Cooling air for a small helicopter's engine, 0.46 m³/s, is drawn in through a window in the top of the nose cowl, and this part covers the window against birds, branches and leaves. Measured in a plane that rises aft at 24 degrees, from a datum 870 mm ahead of the mast, the window runs from about 300 mm forward to 330 mm aft and is about 240 mm wide; the radiator core below it is open from 190 mm forward to 270 mm aft and 224 mm across. The part seats against the inside of the cowl's doubly curved ASA skin, should keep the entry speed below 7 m/s, stands in sun and rain, and is needed 30 times a year.

The seat is doubly curved, so a flat grating would touch it only in places. I form the grille from ASA sheet, 2.2 mm thick, to a surface 0.1 mm under the cowl's inner face. That gap is the glue line, and the same plastic grows with the cowl in the sun. The rim is 686 x 268 mm. It reaches past the window all round and gives a lap to bond. The lap is narrowest at the window's two front corners, about 257 mm forward, where the window's edge on the cowl's inner face is 112 mm from the middle. A rim at 107 mm would leave a slit some 4 mm wide there, so I take it out to 115 mm. That gives a lap of about 4.5 mm along the skin, and still clears the baffle that lies round the radiator core, by about 1 mm.

After forming, a router cuts the rim and 20 cross slots of 196 x 20 mm at 26 mm pitch. They leave bars 6 mm wide and cover the core's length. The open area is about 0.077 m², so the air enters at 0.46 / 0.077 = 6 m/s. Rounded slot ends leave no sharp corner for a crack to start from. Thirty a year pay for one simple forming tool, but not for an injection mould of this size.

The model, in build123d:

```python
"""Grille. The dark inlet over the radiator, bonded under the cowl's window."""

import functools
import math
from bisect import bisect
from build123d import *

SKIN = 2.2
BOND = 0.1
PLINTH = 20  # how far a sculpted body runs on past its parting plane
NOSE_X = -1237
HULL = [  # x, half width, bottom, widest line, top, fullness
    (NOSE_X, 0, 830, 830, 830, 2.0),
    (-1197, 78, 736, 828, 915, 2.1),
    (-1150, 114, 681, 822, 956, 2.17),
    (-1055, 160, 613, 812, 1016, 2.25),
    (-910, 204, 555, 808, 1091, 2.33),
    (-770, 232, 519, 808, 1148, 2.4),
    (-560, 258, 481, 810, 1208, 2.45),
    (-275, 274, 451, 812, 1256, 2.45),
    (-50, 275, 445, 817, 1266, 2.45),
    (155, 264, 460, 828, 1251, 2.45),
    (375, 240, 515, 850, 1209, 2.45),
    (590, 206, 611, 882, 1159, 2.4),
    (810, 168, 676, 895, 1106, 2.35),
    (1000, 139, 699, 888, 1064, 2.3),
    (1170, 118, 709, 875, 1029, 2.25),
    (1460, 90, 716, 850, 975, 2.2),
    (1680, 73, 722, 830, 934, 2.15),
    (1830, 63, 733, 821, 906, 2.1),
    (2000, 53, 745, 810, 874, 2.0),
    (2200, 43, 752, 797, 842, 2.0),
]
GRILLE_PLANE = Plane((-870, 0, 1040), x_dir=(math.cos(math.radians(24)), 0, math.sin(math.radians(24))), z_dir=(-math.sin(math.radians(24)), 0, math.cos(math.radians(24))))
GRILLE_RIM = [(-322, 0), (-312, 50), (-262, 113), (-230, 120.5), (-170, 126), (0, 134), (170, 130), (300, 122), (350, 95), (364, 0)]  # half of it, in its plane; the third and fourth points take it round the window's front corner
GRILLE_SLOTS, GRILLE_PITCH, GRILLE_SLOT = 20, 26, (196, 20)


def curve(knots, rows):
    """A natural cubic spline through the rows, as a function of the knots' parameter."""
    steps = [b - a for a, b in zip(knots, knots[1:])]
    columns = []
    for values in zip(*rows):
        lead, rest = [0], [0]
        for i in range(1, len(steps)):
            pivot = 2 * (steps[i - 1] + steps[i]) - steps[i - 1] * lead[-1]
            kink = 6 * ((values[i + 1] - values[i]) / steps[i] - (values[i] - values[i - 1]) / steps[i - 1])
            lead.append(steps[i] / pivot)
            rest.append((kink - steps[i - 1] * rest[-1]) / pivot)
        bends = [0]
        for a, b in zip(lead[::-1], rest[::-1]):
            bends = [b - a * bends[0], *bends]
        columns.append((values, bends))

    def at(t):
        i = min(max(bisect(knots, t) - 1, 0), len(steps) - 1)
        b = (t - knots[i]) / steps[i]
        a = 1 - b
        return [a * v[i] + b * v[i + 1] + ((a**3 - a) * m[i] + (b**3 - b) * m[i + 1]) * steps[i] ** 2 / 6 for v, m in columns]

    return at


def spread(first, last, count):
    return [first + (last - first) * k / (count - 1) for k in range(count)]


def squareness(fullness):
    """0 for an ellipse (fullness 2), 1 for a rectangle."""
    corner = 0.25 ** (1 / fullness)
    return (2 * corner - 1) / corner**2


def arch(v, fullness):
    """Across (-1 to 1) and up (0 to 1) on half a rounded section, for v from 0 to 1."""
    c, s = -math.cos(math.pi * v), math.sin(math.pi * v)
    r = math.sqrt(2 / (1 + math.sqrt(1 - 4 * squareness(fullness) * (c * s) ** 2)))
    return c * r, s * r


def normal(surface, t, v, step=1e-4):
    """The outward normal of a surface, which is a function of two parameters."""
    return (surface(t + step, v) - surface(t - step, v)).cross(surface(t, v + step) - surface(t, v - step)).normalized()


def smooth(points):
    return Edge.make_spline(points, parameters=list(range(len(points))))


def ribbed(surface, stations, inset, back, across=spread(0, 1, 25)):
    """The solid that lies inset under a surface: a loft through plane ribs, each closed toward back."""
    ribs = []
    for t in stations:
        a, b, c = (surface(t, v) for v in (across[0], across[len(across) // 2], across[-1]))
        way, points = (b - a).cross(c - a).normalized(), []
        for v in across:
            under, s = lambda s: surface(s, v) - normal(surface, s, v) * inset, t
            for _ in range(2 if inset else 0):
                off = (under(s) - a).dot(way)
                s -= off * 1e-3 / ((under(s + 1e-3) - a).dot(way) - off)
            point = under(s)
            points.append(point - way * (point - a).dot(way))
        flare = (points[-1] - points[0]).normalized() * (0.1 * back.length)
        corners = [points[-1], points[-1] + back + flare, points[0] + back - flare, points[0]]
        ribs.append(Wire([smooth(points), *(Edge.make_line(p, q) for p, q in zip(corners, corners[1:]))]))
    return Solid.make_loft(ribs)


hull_row = curve([math.sqrt(row[0] - NOSE_X) for row in HULL], [row[1:] for row in HULL])


def station(x):
    return math.sqrt(x - NOSE_X)


def hull(t, v):
    """The left flank, from the keel (v = 0) to the spine (v = 1)."""
    half, bottom, widest, top, fullness = hull_row(t)
    c, s = arch(v, fullness)
    middle = (bottom + top) / 2
    return Vector(NOSE_X + t * t, -half * s, middle + c * (top - bottom) / 2 + (widest - middle) * (1 - c * c))


@functools.cache
def grille_body(inset):
    cap = ribbed(hull, spread(station(-1205 - inset), station(-500 + inset), 24), inset + SKIN + BOND, Vector(0, 0, -PLINTH - 2 * inset), spread(0.64, 1.36, 19))
    return GRILLE_PLANE.to_local_coords(cap)


def both_sides(half):
    return Face(Wire([Edge.make_spline([Vector(p) for p in half + [(x, -y) for x, y in half[-2:0:-1]]], periodic=True)]))


def pad(face, z0, z1, plane=Plane.XY, mode=Mode.ADD):
    """Extrudes a flat face from z0 to z1 over a plane."""
    extrude(plane.offset(z0) * face, amount=z1 - z0, dir=plane.z_dir, mode=mode)


def at(place, x=0, y=0, z=0):
    return (place * Pos(x, y, z)).position


def grille_plan():
    with BuildSketch() as plan:
        add(both_sides(GRILLE_RIM))
        with Locations((20, 0)), GridLocations(GRILLE_PITCH, 0, GRILLE_SLOTS, 1):
            SlotOverall(*GRILLE_SLOT, rotation=90, mode=Mode.SUBTRACT)
    return plan.face()


with BuildPart() as grille:
    pad(grille_plan(), -60, 140)
    add(grille_body(0), mode=Mode.INTERSECT)
    add(grille_body(SKIN), mode=Mode.SUBTRACT)

result = grille.part
```
